Furniture should meet something soft when a 1.35 kg robot vacuum cleaner bumps into it at 0.21 m/s, many times in every run. This band is glued round the front of the robot's bumper, 22.5 mm above the floor, where the wall is almost upright from 13 to 36 mm.

Measured from the robot's centre at that height, with the bumper pushed in 2 mm from rest so that it is flush with the body, the wall has a hollow front of 230.7 mm radius, 122.3 mm ahead of centre. Corners of 25.3 mm radius follow, centred 55.4 mm to each side and 103.1 mm ahead, then lobes of 142.3 mm radius round the centre. The band covers the front, both corners and at least 35° of each lobe. It may stand out 4 mm at most. Yearly need: 50,000.

NBR rubber gives way on contact and does not scratch furniture. The band is moulded to the bumper's curve, so it lies against the wall without being pulled straight at the hollow front, where a stretched flat strip would lift off.

A strip 3.6 mm high and 1 mm thick gives the glue a continuous face. On it sit 71 beads of 4.8 mm diameter at 5 mm pitch, which touch first and stand 2.6 mm out from the wall. The end beads are 350 mm apart along the wall, which takes the band about 43° round each lobe. Between beads only the thin strip is left, so it bends easily while it is being glued.

The mould parts at mid-height, through the widest section of every bead, so both halves pull straight off without slides.

The model, in build123d:

```python
"""Band. A strip with a row of round beads."""

import math
from build123d import *

DRAFT = 1
LOBE_R, HOLLOW_R, HOLLOW_AT, CORNER_R = 123, 250, 103, 6
RIM_OUT = 5.2
SHOULDER_FOOT, SHOULDER_TOP, BULGE = 36, 66.5, 19
SEAM = 24
BAND_Z, BAND_HIGH, BAND_THICK, BEAD_PITCH, BEAD_R, BEADS = 22.5, 3.6, 1, 5, 2.4, 71


def sin(angle):
    return math.sin(math.radians(angle))


def cos(angle):
    return math.cos(math.radians(angle))


def tan(angle):
    return math.tan(math.radians(angle))


def blend(first, second, r, side):
    """The circle of radius r that touches two others."""
    (x0, y0, r0), (x1, y1, r1) = first, second
    p, q, d = abs(r0 - r), abs(r1 - r), math.hypot(x1 - x0, y1 - y0)
    along = (p * p - q * q + d * d) / (2 * d)
    across = side * math.sqrt(p * p - along * along)
    return x0 + (along * (x1 - x0) - across * (y1 - y0)) / d, y0 + (along * (y1 - y0) + across * (x1 - x0)) / d, r


def arc_angles(outline):
    """For each circle: where the outline's normal points as it arrives, and how far it turns there."""
    normals = []
    for (x0, y0, r0), (x1, y1, r1) in zip(outline, outline[1:] + outline[:1]):
        lean = (r0 - r1) / math.hypot(x1 - x0, y1 - y0)
        normals.append(math.degrees(math.atan2(y1 - y0, x1 - x0) - math.acos(round(lean) if abs(abs(lean) - 1) < 1e-9 else lean)))
    return [(a, (b - a) % 360 if r > 0 else -((a - b) % 360)) for (_, _, r), a, b in zip(outline, normals[-1:] + normals, normals)]


def plan(outline, grow=0, z=0):
    """The outline as a face at height z, grown outward."""
    arcs = [[Vector(x + (r + grow) * cos(a + turn * k), y + (r + grow) * sin(a + turn * k), z) for k in (0, 0.5, 1)]
            for (x, y, r), (a, turn) in zip(outline, arc_angles(outline))]
    edges = []
    for arc, following in zip(arcs, arcs[1:] + arcs[:1]):
        edges.append(Edge.make_three_point_arc(*arc))
        if (arc[2] - following[0]).length > 1e-6:
            edges.append(Edge.make_line(arc[2], following[0]))
    return Face(Wire(edges))


def drafted(outline, start, end, grow=0, draft=DRAFT):
    """The outline extruded from height start to end, narrowing by the draft as it goes."""
    faces = plan(outline, grow, start), plan(outline, grow - abs(end - start) * tan(draft), end)
    return Solid.make_loft([face.outer_wire() for face in faces], ruled=True)


class Block(BasePartObject):
    """A drafted extrusion of an outline."""

    def __init__(self, outline, start, end, grow=0, draft=DRAFT, mode=Mode.ADD):
        super().__init__(drafted(outline, start, end, grow, draft), mode=mode)


def flank(z, depth=0):
    """The point of the side wall at height z, at a depth under its surface."""
    if z <= SHOULDER_FOOT:
        return BULGE - depth + (SHOULDER_FOOT - z) * tan(1.2), z
    return BULGE - SHOULDER_R + math.sqrt((SHOULDER_R - depth) ** 2 - (z - SHOULDER_FOOT) ** 2), z


def behind(y, lean=0):
    """All that lies behind a cross plane, which leans back as it rises."""
    return Pos(0, y, SEAM) * Rot(-lean, 0, 0) * Solid.make_box(400, 200, 200, Plane((-200, 0, -100)))


SHOULDER_R = ((SHOULDER_TOP - SHOULDER_FOOT) ** 2 + (BULGE - RIM_OUT) ** 2) / (2 * (BULGE - RIM_OUT))
LOBE = (0, 0, LOBE_R)
HOLLOWS = [((HOLLOW_AT + HOLLOW_R) * cos(a), (HOLLOW_AT + HOLLOW_R) * sin(a), -HOLLOW_R) for a in (30, 150, 270)]
BODY = [c for hollow in HOLLOWS for c in (blend(LOBE, hollow, CORNER_R, -1), hollow, blend(LOBE, hollow, CORNER_R, 1), LOBE)]

wall = flank(BAND_Z)[0]
path = plan(BODY, wall + 0.2, BAND_Z).outer_wire()
middle = path.param_at_point((0, -HOLLOW_AT - wall - 0.2, BAND_Z)) * path.length
beads = [path.position_at((middle + (k - (BEADS - 1) / 2) * BEAD_PITCH) / path.length % 1) for k in range(BEADS)]
with BuildPart() as band:
    Block(BODY, BAND_Z - BAND_HIGH / 2, BAND_Z + BAND_HIGH / 2, wall + BAND_THICK, 0)
    add(behind(beads[0].Y), mode=Mode.SUBTRACT)
    with Locations(*[Plane(at, x_dir=(0, 0, 1), z_dir=path.tangent_at(at)) * Rot(90, 0, 0) for at in beads]):
        Sphere(BEAD_R)
    Block(BODY, BAND_Z - 2 * BEAD_R, BAND_Z + 2 * BEAD_R, wall, 0, mode=Mode.SUBTRACT)

result = band.part
```
